In a small hand cutter a blade 1.43 mm thick, with a shank 9.6 mm wide, slides 10.6 mm between a hard plate below and two sheet lips above. This piece sits in a slot in the blade, on the axis of an M3 screw that clamps plate, piece and lips together; the blade must still run freely when the screw is fully tight, and must be kept straight. The slot will be cut to suit the piece, but can reach only from 5 mm ahead of the axis to 16 mm behind it. Above the piece, behind the axis, the lips are parted by a gap 2.6 mm wide. Salon solvents and damp reach it, and 200,000 are needed a year.

Thickness is what matters here. At 1.5 mm the piece stands 0.07 mm above the blade, so the screw's clamping force passes through it and the blade keeps that play. Both faces are ground after hardening, and 420 stainless resists rust and wear from the blade's sides.

It is 9 mm long, which with the 10.6 mm stroke fits the 21 mm that the slot may take, and gives the blade a long straight guide. The 5.55 mm width leaves nearly 2 mm of blade on each side, and lands about 1.5 mm wide under the lips on each side of the gap. Corners of 0.8 mm radius let the blade's slot have rounded corners too.

The 3.1 mm hole clears the screw. Only 1.2 mm of metal is left beside it, so the hole is drilled, not punched.

The part in CadQuery (millimetres):

```python
"""Spacer."""

import cadquery as cq

SPACER_T, SPACER_W, SPACER_L, SPACER_R, SPACER_HOLE = 1.5, 5.55, 9, 0.8, 3.1

result = (
    cq.Workplane("XY")
    .rect(SPACER_L, SPACER_W)
    .extrude(SPACER_T)
    .edges("|Z")
    .fillet(SPACER_R)
    .faces(">Z")
    .workplane(origin=(0, 0, 0))
    .hole(SPACER_HOLE)
)
```
